A 3U rack module needs a left side wall that rests on the rack's rail, carries half of 36 kg and behind y 22 stays inside x -225, measured from the module's middle, with y from its front and z from its underside. Fixings, as y/z, are 36, 186, 336 and 486 at 36 and 104, and 586 at 41 and 62 (magazine guide); 629/24, 79, 104 (bulkhead); 680, 760, 840/8.5 (floor); 862/24, 104 (rear panel); 46/67, 112/50 and 61/86 (lock), with 5.5 mm holes at 64/48 and 88/60 to clear the heads of its solenoid screws; 671.5/32.1 (sensor, with its locating peg at 656.5/32.1); and an M3 top-plate screw at x -209, y 750. At y 20 it takes the rack's M5 screw at x -232.55, z 66.5, frame fixings 44.45 above and below, and a cover's pegs and hooks 28.6 and 15.9 either side; a release pin enters at x -221, z 66.5, and shaft covers lie on its edges from y 24 to 616, the upper one latching at y 81; 4,000 yearly.

Room is short sideways, so the wall is a single 1.21 mm galvanised sheet with its outer face at x -223, 2 mm inside the limit. Every rivet through this face is countersunk from outside to keep that gap.

It is punched and folded. The front edge turns outward into the rack ear, reaching x -241, so the rack screw, the frame and the small cover all meet one piece of steel.

Along the shaft, top and bottom edges turn inward into ledges 16 mm wide. They seat the covers and stiffen a long flat wall; the load of 177 N goes down into the rail along its length. A small window and a notch in the upper ledge form the cover's catch at y 81.

Behind the bulkhead the wall stays flat, apart from one tab at y 750 with a drawn M3 thread for the top plate. A notch through the ear's bend, z 62.5 to 70.5, lets the release pin in.

The part in CadQuery (millimetres):

```python
"""Left wall."""

from math import cos, radians, sqrt
import cadquery as cq

X, Y, Z = cq.Vector(1, 0, 0), cq.Vector(0, 1, 0), cq.Vector(0, 0, 1)
SIDES = (-1, 1)
T = 1.21
K = 2 * T
RIVET_HOLE = 3.3
RIVET_SINK = 5.8
RIVET_CONE = 120
STANDOFF_D = 4.2
STUD_D = 3
COLLAR_H = 1.1
HALF = 223
DEPTH = 873
INNER = HALF - T
FRONT_HALF, FRONT_D = 241, 20
LEDGE_Z, LEDGE_W = 130, 16
DIMPLE_H = 1.8
CAGE_TOP = LEDGE_Z - DIMPLE_H
BULKHEAD_Y = 620
RACK_X = 232.55
RACK_Z = 66.5
RACK_U = 44.45
LATCH_Y, SEAM_Z, TAB_Y, TAB_L = 81, 124, 750, 26
TOP_SCREW = (-209, TAB_Y)
LINER_RIVETS = [(36 + 150 * k, z) for k in range(4) for z in (36, 104)] + [(586, 41), (586, 62)]
TOOLING_HOLE = (528, 108)
BULKHEAD_RIVETS = [(629, z) for z in (24, 79, 104)]
FLOOR_RIVETS = [(y, 8.5) for y in (680, 760, 840)]
PANEL_RIVETS = [(862, z) for z in (24, 104)]
EAR_RIVETS = [(-RACK_X, RACK_Z + dz) for dz in (-RACK_U, RACK_U)]
RELEASE_END, RELEASE_Z = 37, (RACK_Z - 4, RACK_Z + 4)  # the release pin's way through frame, wall and lock plate
EAR_HOOK_Z, EAR_PEG_Z = ([RACK_Z + s * step for s in SIDES] for step in (15.875, 28.575))  # in free holes of the EIA-310 rack
EAR_HOOK_X = RACK_X - 1
EAR_HOOK_W = 5
PEG_HOLE = 3.2
LOCK_STUDS = [(46, 67), (112, 50)]
PIVOT = (34, 84)
PAWL_ARM = 30
PAWL_STOP = (61, 86)
SOLENOID_Y = 56
SOLENOID_Z = PIVOT[1] - PAWL_ARM
SOLENOID_SCREWS = [(SOLENOID_Y + 8, SOLENOID_Z - 6), (SOLENOID_Y + 32, SOLENOID_Z + 6)]
SENSOR_EAR, SENSOR_PEG = 11, -4
PIN_AT = (-200, 650)
PIN_Z = 0.5
PIN_SHANK = 40.5
PIN_COLLAR = (16, 2.5)
CRANK_D = 4.5
CAM_THROW = 5.5
CAM_START = 30
CAM_DISC = (8.6, 11.6)
VANE_T = 2.2
PIN_GROOVE = CRANK_D + 0.2
CAM_RISE = CAM_THROW * cos(radians(CAM_START))
SHAFT_Z = PIN_Z + PIN_SHANK + PIN_COLLAR[1] + PIN_GROOVE / 2 - CAM_RISE


def block(x0, x1, y0, y1, z0, z1):
    return cq.Workplane("XY").box(abs(x1 - x0), abs(y1 - y0), abs(z1 - z0)).translate(
        ((x0 + x1) / 2, (y0 + y1) / 2, (z0 + z1) / 2))


def fold(start, end, out, up, leg, t=T):
    """A right-angle bend on the outer corner line start to end: the web runs out to it, and the leg stands up from it."""
    run = cq.Vector(*end) - cq.Vector(*start)
    normal = out.cross(up)
    c = sqrt(0.5)
    return (
        cq.Workplane(cq.Plane(start, out, normal))
        .moveTo(-2 * t, 0)
        .threePointArc((-2 * t + 2 * t * c, 2 * t - 2 * t * c), (0, 2 * t))
        .lineTo(0, leg)
        .lineTo(-t, leg)
        .lineTo(-t, 2 * t)
        .threePointArc((-2 * t + t * c, 2 * t - t * c), (-2 * t, t))
        .close()
        .extrude(run.dot(normal))
    )


PIN_SENSOR = (PIN_AT[1] + CAM_DISC[1] - VANE_T / 2, SHAFT_Z - 9)

shaft = (FRONT_D + 4, BULKHEAD_Y - 4)
tab = (TAB_Y - TAB_L / 2, TAB_Y + TAB_L / 2)
wall = (
    cq.Workplane("YZ")
    .workplane(offset=-INNER)
    .polyline([
        (FRONT_D + K, K), (BULKHEAD_Y, K), (BULKHEAD_Y, 0), (DEPTH, 0),
        (DEPTH, SEAM_Z - 0.3), (tab[1], SEAM_Z - 0.3), (tab[1], CAGE_TOP - K),
        (tab[0], CAGE_TOP - K), (tab[0], SEAM_Z - 0.3), (shaft[1], SEAM_Z - 0.3),
        (shaft[1], LEDGE_Z - K), (FRONT_D + K, LEDGE_Z - K),
    ])
    .close()
    .pushPoints([(LATCH_Y, 118)]).rect(7, 6)  # catch for the shaft cover
    .pushPoints(LOCK_STUDS + [TOOLING_HOLE]).circle(STUD_D / 2)
    .pushPoints(SOLENOID_SCREWS).circle(5.5 / 2)
    .pushPoints([PAWL_STOP]).circle(STANDOFF_D / 2)
    .pushPoints([(PIN_SENSOR[0] + SENSOR_EAR, PIN_SENSOR[1])]).circle(STUD_D / 2)
    .pushPoints([(PIN_SENSOR[0] + SENSOR_PEG, PIN_SENSOR[1])]).circle(2.2 / 2)
    .extrude(-T)
)
for z, out in ((0, -Z), (LEDGE_Z, Z)):
    wall = wall.union(fold((-HALF, shaft[0], z), (-HALF, shaft[1], z), out, X, LEDGE_W))
wall = wall.union(fold((-HALF, tab[0], CAGE_TOP), (-HALF, tab[1], CAGE_TOP), Z, X, 22))
wall = wall.cut(block(-HALF, -(HALF - 6), LATCH_Y - 3.5, LATCH_Y + 3.5, LEDGE_Z - 5, LEDGE_Z))

# Rack ear
wall = wall.union(fold((-INNER, FRONT_D, K), (-INNER, FRONT_D, LEDGE_Z - K), -Y, -X, FRONT_HALF - INNER))
ear_holes = (
    cq.Workplane("XZ", origin=(0, FRONT_D, 0))
    .pushPoints([(-RACK_X, RACK_Z)]).circle(5.5 / 2)
    .pushPoints([(-RACK_X, z) for z in EAR_PEG_Z]).circle(PEG_HOLE / 2)
    .pushPoints([(-(EAR_HOOK_X + 1.5), z) for z in EAR_HOOK_Z]).rect(3, EAR_HOOK_W + 0.6)
    .pushPoints(EAR_RIVETS).circle(RIVET_HOLE / 2)
    .extrude(-T)
)
wall = wall.cut(ear_holes)
wall = wall.cut(block(-(INNER + K + 1), -INNER, FRONT_D, RELEASE_END, *RELEASE_Z))

# Countersunk rivet holes, from the outside
rivets = LINER_RIVETS + BULKHEAD_RIVETS + FLOOR_RIVETS + PANEL_RIVETS
wall = (
    wall.copyWorkplane(cq.Workplane("ZY", origin=(-HALF, 0, 0)))
    .pushPoints([(z, y) for y, z in rivets])
    .cskHole(RIVET_HOLE, RIVET_SINK, RIVET_CONE)
)

# Tapped collar under the top tab
collar = (
    cq.Workplane("XY", origin=(0, 0, CAGE_TOP - T))
    .pushPoints([TOP_SCREW])
    .circle((3 + T) / 2)
    .extrude(-COLLAR_H)
)
wall = (
    wall.union(collar)
    .copyWorkplane(cq.Workplane("XY", origin=(0, 0, CAGE_TOP)))
    .pushPoints([TOP_SCREW])
    .hole(3)
)

result = wall
```
